- Upper half of a toy kitten's head; it carries visor, nose, ears and a touch sensor.
- Datum: head's centre; x back, y sideways, z up; the jaw meets it at z 0.
- Jaw's rim: 43 mm to each side, 47.5 back, 48 forward at the muzzle. Inside it runs a step 1.6 mm deep, from 0.95 mm under the skin; it is left out across the front of the muzzle, over about 32 mm. Four 2.2 mm screws come up at (2, ±22) and (21, ±13), from posts ending at z 16, and reach 4.5 mm further.
- Face axis: forward, 25 degrees above the joint.
- Visor's rim: 77 x 37 mm round that axis, to lie 1 mm deep; light passes through from inside.
- Eye mask: glued to the inside of the wall round that opening; it carries the eyes' lens and lights.
- Nose: 14 x 11.6 mm, 11.8 below the axis.
- Ear tongues: 5 x 1.8 mm, y ±26 to 31, x 20.5 to 22.3, down to z 20.
- Touch plate: 16 mm, inside the forehead, 17 degrees forward of the top.
- Head pulled with 90 N.
- 100,000 a year.

All the face's pieces seat in this one shell, so they line up with each other whatever the jaw does. It is an ABS dome, 46.5 mm high with 2 mm walls.

The face looks forward while the dome leaves its mould upward. One slide therefore forms the seats of visor and nose. The rim's seat is 1 mm deep with 0.13 mm of room round it. Inside it a ledge about 1.3 mm wide carries the rim, and the rest is open for the eyes' light.

The ears' slots open upward, so they need no slide. Behind each slot a heel of the crown backs the ear.

A lip 0.87 mm thick and 1.4 mm deep enters the jaw's step and closes the joint to light and fingers, except across the muzzle. There, over about 32 mm, the two edges only butt, and light can show through any gap between them. Four bosses come down to z 16 to meet the jaw's posts. A straight pull puts 90/4 = 22.5 N on each screw, a pull to one side more.

A flat pad inside the forehead, 41.7 mm from the head's centre, seats the touch plate. Its flat reaches 8.7 mm forward of the plate's centre, past the plate's front edge at 8 mm. A pad 0.5 mm higher would end at 7.2 mm, and the plate's edge would foul the curved wall by about 0.2 mm. The pad runs out into the wall all round, so no step catches the mould's core. Over the plate's centre the wall is about 4 mm thick, twice the dome's, so the first mouldings must be looked at for a sink mark there. A fine oval groove outside shows where to stroke.

The part in CadQuery (millimetres):

```python
"""Crown."""

import math
import cadquery as cq

DRAFT = 1  # degrees, on walls and ribs
LEAN = math.tan(math.radians(1.5))  # sculpted shells lean in from their parting
WALL = 2  # of the dome
SMALL_SCREW = (2.2, 1.75, 2.5, 4.2)
LIP = (1.08, 1.95)
LIP_HIGH = 1.4
HEAD_FRONT, HEAD_BACK, HEAD_HALF, CROWN_HIGH = 40, 47.5, 43, 46.5
MUZZLE, MUZZLE_WIDE, MUZZLE_UP = 8, 34, 22  # how far it stands out, and over what angle and height
FACE_TILT = 25  # the face looks so far above the seam
EAR = [(33, 3, 2), (39.6, 12.5, 2), (42.6, 23, 1.8), (44.6, 34, 1.5), (45.4, 44.5, 1.25), (42.6, 51.8, 1.18), (36.3, 50.6, 1.25), (29, 45.8, 1.45),
       (20.5, 40, 1.8), (11, 32, 1.9), (8, 17, 1.8), (18, 3, 1.8)]  # its rim: across, up, fullness behind it
EAR_ROOT, EAR_DEEP = (21, 19), 26.5  # where its ridge runs to, and how far behind its rim
EAR_TONGUE = (26, 31, 20, 19, 1.8)  # from, to, its end, its front, thickness; the ear butts on a heel of the crown behind it
RIM = [(0, -2.6), (10.3, -5.4), (17.4, -10.6), (26, -13), (34.8, -8.6), (38.7, 2), (35.2, 14.8), (29, 22.2), (20.5, 23.6), (9.5, 21.6), (0, 20.7)]
RECESS, LEDGE = 1, 1.3  # the rim's seat in the crown
SEAT_FUNNEL, WINDOW_FUNNEL = 26.5, 31  # the heights that cut edges lean toward, for draft
NOSE = [(0, -6), (3.4, -3.6), (6.2, 0.6), (7, 3.8), (4, 5.3), (0, 5.6)]
NOSE_AT = (-11.8, 44.2)
TOUCH_MARK = (-12.8, 8, 13.8)  # centre, half length, half width
BROW_LINES = (-2.2, 9.2, 9.5)  # x, y, length
EAR_NICK = (17, 16.5, 4)
GROOVE = (0.7, 0.3)  # width, depth
TOUCH_TILT = 17
TOUCH_SEAT = 41.7  # low enough for the flat to reach past the plate's front edge
HEAD_SCREWS, HEAD_JOINT = [(2, 22), (2, -22), (21, 13), (21, -13)], 16


def polar(radius, degrees):
    return radius * math.cos(math.radians(degrees)), radius * math.sin(math.radians(degrees))


FACE = cq.Location((0, 0, 0), (0, 1, 0), FACE_TILT) * cq.Location(cq.Plane((0, 0, 0), (0, -1, 0), (-1, 0, 0)))  # in the head: x left, y up, z forward
EARS = cq.Location(cq.Plane((1.5, 0, 0), (0, 1, 0), (1, 0, 0)))  # in the head: x right, y up, z back
TOUCH = cq.Location((0, 0, 0), (0, 1, 0), -TOUCH_TILT) * cq.Location((0, 0, TOUCH_SEAT))


def ring(points):
    return cq.Wire.assembleEdges([cq.Edge.makeSpline(points, periodic=True, parameters=list(range(len(points) + 1)))])


def skin(rings, grow=0.0):
    """A smooth solid through rings of points, counter-clockwise from the rim on z = 0 to the small flat at its top, grown square to its surface."""
    grown = []
    for k, points in enumerate(rings):
        below, above = rings[max(k - 1, 0)], rings[min(k + 1, len(rings) - 1)]
        normals = [(points[(j + 1) % len(points)] - points[j - 1]).cross(above[j] - below[j]).normalized() for j in range(len(points))]
        grown.append([p + n * grow for p, n in zip(points, normals)])
    grown[0] = [cq.Vector(p.x, p.y, 0) for p in grown[0]]
    grown[-1] = [cq.Vector(p.x, p.y, rings[-1][0].z + grow) for p in grown[-1]]
    return cq.Solid.makeLoft([ring(points) for points in grown])


def quarter(n, count):
    """Width and height, as fractions, at even steps up a quarter of a superellipse that leans in from its foot."""
    fine = [(math.cos(t) ** (2 / n), math.sin(t) ** (2 / n)) for t in (k * math.pi / 800 for k in range(400))] + [(0, 1)]
    run = [0]
    for a, b in zip(fine, fine[1:]):
        run.append(run[-1] + math.dist(a, b))
    picks = [fine[sum(r <= run[-1] * k / (count - 1) for r in run) - 1] for k in range(count - 1)] + [(0, 1)]
    return [(f * (1 - 1.5 * LEAN * h), h) for f, h in picks]


def pillow(rows, high):
    """Rings from rows (rim x, rim y, flat x, flat y, n): the rim rounds over to a flat at that height."""
    ways = [quarter(row[4], 10) for row in rows]
    return [[cq.Vector(u + (x - u) * way[k][0], v + (y - v) * way[k][0], high * way[k][1]) for (x, y, u, v, _), way in zip(rows, ways)] for k in range(10)]


def both_sides(half):
    """A closed outline from its right half, which runs from the bottom to the top of the centre line."""
    return [*half, *((-x, y) for x, y in half[-2:0:-1])]


def outline(run, z=0.0, grow=0.0):
    """A smooth, closed, counter-clockwise wire through a run of points."""
    points = []
    for k, (x, y) in enumerate(run):
        a, b = run[k - 1], run[(k + 1) % len(run)]
        points.append(cq.Vector(x, y, z) + cq.Vector(b[1] - a[1], a[0] - b[0], 0).normalized() * grow)
    return cq.Wire.assembleEdges([cq.Edge.makeSpline(points, periodic=True)])


def prism(run, z0, z1, grow=0.0, draft=0.0):
    """The outline, grown, from z0 to z1; it narrows on its way by the draft."""
    return cq.Solid.makeLoft([outline(run, z0, grow), outline(run, z1, grow - abs(z1 - z0) * math.tan(math.radians(draft)))], True)


def block(x0, x1, y0, y1, z0, z1):
    return cq.Solid.makeBox(x1 - x0, y1 - y0, z1 - z0, cq.Vector(x0, y0, z0))


def post(at, d, z0, z1, draft):
    """A round post or hole of diameter d at z0, which narrows toward z1 by the draft."""
    long = z1 - z0
    return cq.Solid.makeCone(d / 2, d / 2 - long * math.tan(math.radians(draft)), long, cq.Vector(at[0], at[1], z0), cq.Vector(0, 0, 1))


def pilot(at, screw, z0, z1):
    """The cored hole that a tapping screw enters at z0."""
    return post(at, screw[1] + 0.07, z0, z1, 0.55)


def head_rings():
    """The crown's dome: an egg with a muzzle."""
    rings = []
    for k in range(13):
        reach, rise = polar(1, 87 * k / 12)
        z, f = CROWN_HIGH * rise, reach * (1 - LEAN * rise)
        ways = [(*polar(1, a), MUZZLE * math.exp(-((a - 180) / MUZZLE_WIDE) ** 2 - (z / MUZZLE_UP) ** 2)) for a in range(0, 360, 15)]
        rings.append([cq.Vector(c * ((HEAD_BACK if c > 0 else HEAD_FRONT) * f + more), s * (HEAD_HALF * f + more), z) for c, s, more in ways])
    return rings


def head_skin(grow=0.0):
    return skin(head_rings(), grow)


def head_rim(outer, inner, deep):
    outer_edge, inner_edge = (cq.Workplane(obj=head_skin(-depth)).faces("<Z").val().outerWire() for depth in (outer, inner))
    return cq.Solid.extrudeLinear(outer_edge, [inner_edge], cq.Vector(0, 0, -deep)).cut(block(-60, -40 - deep, -20, 20, -5, 5))


def ear_body():
    """The right ear, a hood behind its rim."""
    u, v = EAR_ROOT
    return skin(pillow([(x, y, 0.9 * u + 0.1 * x, 0.9 * v + 0.1 * y, n) for x, y, n in EAR], EAR_DEEP))


def ear_tongue(play=0.0):
    x0, x1, end, front, thick = EAR_TONGUE
    return block(x0 - play, x1 + play, end - 40 * play, 40, front - play, front + thick + play)


def behind_ear(play=0.0):
    return block(0, 60, 0, 60, sum(EAR_TONGUE[3:]) + play, 40)


def on_face(half):
    """Points all round an outline, where it lies on the face."""
    line, face = outline(both_sides(half)), head_skin().moved(FACE.inverse)
    points = []
    for p in line.positions([k / 40 for k in range(40)]):
        inside = cq.Edge.makeLine(p, p + cq.Vector(0, 0, 80)).intersect(face)
        points.append(max((v.Center() for v in inside.Vertices()), key=lambda q: q.z))
    return points


def window(rim, grow, apex):
    """A funnel from inside the head through that rim, so that the cut edges open outward and let the slide out."""
    points = [p - cq.Vector(0, apex, 0) for p in rim]
    points = [p + (points[(k + 1) % len(points)] - points[k - 1]).cross(p).normalized() * grow for k, p in enumerate(points)]
    inner, outer = (ring([p * (z / p.z) for p in points]) for z in (4, 48))
    sides = cq.Face.makeRuledSurface(inner, outer).Faces()
    ends = [cq.Face.makeFromWires(inner), cq.Face.makeFromWires(outer)]
    funnel = cq.Solid.makeSolid(cq.Shell.makeShell([*sides, *ends]))
    return funnel.moved(cq.Location((0, apex, 0)))


wide, deep = GROOVE
grooves = (
    cq.Workplane("XY", origin=(TOUCH_MARK[0], 0, 25))
    .ellipse(TOUCH_MARK[1] + wide / 2, TOUCH_MARK[2] + wide / 2)
    .ellipse(TOUCH_MARK[1] - wide / 2, TOUCH_MARK[2] - wide / 2)
    .extrude(25)
)
for x, y, long in (BROW_LINES, EAR_NICK):
    grooves = grooves.union(
        cq.Workplane("XY", origin=(0, 0, 25)).pushPoints([(x, y), (x, -y)]).slot2D(long, wide, 90 if long > 5 else 0).extrude(25)
    )
grooves = grooves.cut(head_skin(-deep))

heel = ear_body().intersect(behind_ear(0.05)).moved(EARS)
slot = ear_tongue(0.1).moved(EARS)

bosses = [post(p, 4.2, HEAD_JOINT, 50, -0.5) for p in HEAD_SCREWS]
pad = cq.Solid.makeCylinder(17, 10).moved(TOUCH)
hollow = head_skin(-WALL).cut(*bosses, pad)  # the touch plate's pad runs out into the wall all round, so no step catches the core

rim = on_face(RIM)
seat = window(rim, 0.13, SEAT_FUNNEL).moved(FACE).cut(head_skin(-RECESS))
opening = window(rim, -LEDGE, WINDOW_FUNNEL).moved(FACE)
nose = prism(both_sides(NOSE), 0, 3, 0.05, -FACE_TILT - DRAFT).moved(FACE * cq.Location((0, *NOSE_AT)))

crown = (
    cq.Workplane(obj=head_skin())
    .cut(grooves)
    .union(heel)
    .union(heel.mirror("XZ"))
    .cut(hollow)
    .cut(seat)
    .cut(opening)
    .cut(nose)
)
for p in HEAD_SCREWS:
    crown = crown.cut(pilot(p, SMALL_SCREW, HEAD_JOINT, HEAD_JOINT + 16))
crown = crown.cut(slot).cut(slot.mirror("XZ"))
crown = crown.union(head_rim(*LIP, LIP_HIGH), clean=False)

result = crown
```
